- Holds a small gearmotor in a robot's forearm and supports its shaft next to a bevel pinion.
- Datum: z along the gearhead's axis from its front face, y toward the forearm, x across.
- Gearhead: 12 mm across, pilot 6 mm and 1.2 mm long, two M1.6 threads at x = ±4.75.
- Shaft bush: 3 × 6 × 4 mm, starting at z = 1.3.
- Forearm pocket: 4.03 mm along z, 13.03 mm along x, corner radius 1.6, 0.8 mm deep, floor at y = 4.1. Two M1.6 screws come through the floor at z = 2.2, x = ±4.75, and reach y = 1.3.
- Room: 6.6 mm to each side; a cover at y = -6.2.
- Load at peak: 0.27 N m about the shaft, and about 80 N sideways from the pinion.
- The gear mesh allows only 0.03 mm of backlash.
- 1,000 a year.

The mesh depends on where this plate puts the shaft, so it is milled from 6061-T6 instead of moulded. One 6 mm bore runs straight through 4 mm of thickness. Pilot and bush share it, which keeps them in line, and the bush sits close to the pinion that pushes on it.

The plate is 13 mm wide and 9 mm high. Its top is a tenon, 1 mm high with 1.6 mm corners, that enters the pocket with 0.015 mm of play a side. Because the pocket is 0.8 mm deep, the tenon lands on the floor and the plate's square corners below it stay 0.2 mm clear.

Two threads enter from the tenon and end at the gearhead's screw holes. The screws stop at y = 1.3, short of the gearhead screws that cross there. Those carry the motor's torque at 0.27 / 0.0095 = 28 N each. The tenon and its threads are cut last, with the plate on edge.

The model, in CadQuery:

```python
"""Motor plate."""

import cadquery as cq

SCREW_D = 1.6
SCREW_CLEAR = 1.8
MOTOR_PILOT = 6
WRIST_AXIS_Z = 53.9
PLATE_T = 4
PLATE_HALF = 6.5
PLATE_FRONT = 49
PLATE_SEAT_Z = 58
TENON_HEIGHT = 1
TENON_R = 1.6

GEARHEAD_SCREW_R = 4.75
GEARHEAD_SCREWS = [(GEARHEAD_SCREW_R, 0), (-GEARHEAD_SCREW_R, 0)]

PLATE_SCREW_Z = PLATE_T / 2 + 0.2
PLATE_TOP = PLATE_SEAT_Z - WRIST_AXIS_Z
PLATE_BOTTOM = PLATE_FRONT - WRIST_AXIS_Z

shoulder = PLATE_TOP - TENON_HEIGHT

plate = (
    cq.Workplane("XY", origin=(0, PLATE_BOTTOM, 0))
    .box(2 * PLATE_HALF, shoulder - PLATE_BOTTOM, PLATE_T, centered=(True, False, False))
)

tenon = (
    cq.Workplane("ZX", origin=(0, shoulder, PLATE_T / 2))
    .rect(PLATE_T, 2 * PLATE_HALF)
    .extrude(TENON_HEIGHT)
    .edges("|Y")
    .fillet(TENON_R)
)

motor_holes = (
    cq.Workplane("XY")
    .circle(MOTOR_PILOT / 2)
    .pushPoints(GEARHEAD_SCREWS)
    .circle(SCREW_CLEAR / 2)
    .extrude(PLATE_T)
)

plate_screws = (
    cq.Workplane("ZX", origin=(0, PLATE_TOP, 0))
    .pushPoints([(PLATE_SCREW_Z, x) for x, _ in GEARHEAD_SCREWS])
    .circle(SCREW_D / 2)
    .extrude(-PLATE_TOP)
)

result = plate.union(tenon).cut(motor_holes).cut(plate_screws)
```
